At the rear of a spraying vehicle, an upright tube is bolted to a 4 mm tail plate, 29 mm outboard of the nearest frame rail. This part stiffens the plate there by tying it to the rail; we need 600 a year. Take the vehicle's middle and the tail plate's front face as datums. The rail runs forward from the plate between 136 and 166 mm from the middle, and its flat top lies 5 mm below the plate's upper edge. The tube's axis is at 195, and its M6 nuts sit on the plate's front at 181 and 209, centred 9 mm below the rail's top. A pump stand fills the space up to 110, the plate ends at 218, and the tank leaves 70 mm in front of the plate. A branch caught at the top puts 57 N m into the tube's foot, which the plate passes on over a height of about 53 mm. The place is wet.

A flat plate on top of the rail, welded to rail and tail plate, holds the tail plate's upper edge where the tube tries to tip it. It lies above the M6 nuts, so a spanner still reaches them.

I laser cut it from 4 mm S355, the thickness of the tail plate. Bare, it would rust in the wet, so it is hot-dip galvanised and powder coated together with the frame, after welding. It runs along that plate from 113 to 213 mm, clear of the pump stand by 3 mm. Over the rail it reaches 46 mm forward, and it tapers to 10 mm at both ends, where there is little left to carry.

The 57 N m over 53 mm is a push of about 1.1 kN, acting 29 mm outside the rail. That gives 31 N m in the plate's own plane, on a section 46 deep and 4 thick: about 22 MPa. The free corners are rounded to 8 mm.

The model, in build123d:

```python
"""Mast gusset. Lies on a rail and backs the tail plate at the feet of mast and pump stand. The origin lies on the tail plate, at the vehicle's middle."""

from build123d import *

RAIL_W = 30
RAIL_OUT = 166
RAIL_IN = RAIL_OUT - RAIL_W
TAIL_T = 4
TAIL_HALF = 218
GUSSET_REACH = 46
STAND_HALF = 110


def outline(points, radius=0):
    """A face through (u, v) or (u, v, corner radius)."""
    with BuildSketch(mode=Mode.PRIVATE) as s:
        Polygon(*[p[:2] for p in points], align=None)
        for u, v, r in [(*p, radius)[:3] for p in points]:
            if r:
                fillet(s.vertices().sort_by_distance((u, v, 0))[0], r)
    return s.sketch


inner, outer = STAND_HALF + 3, TAIL_HALF - 5
with BuildPart() as p:
    extrude(outline([(inner, 0), (inner, -10, 8), (RAIL_IN + 5, -GUSSET_REACH, 8), (RAIL_OUT + 4, -GUSSET_REACH, 8), (outer, -10, 8), (outer, 0)]), TAIL_T, dir=(0, 0, 1))

result = p.part
```
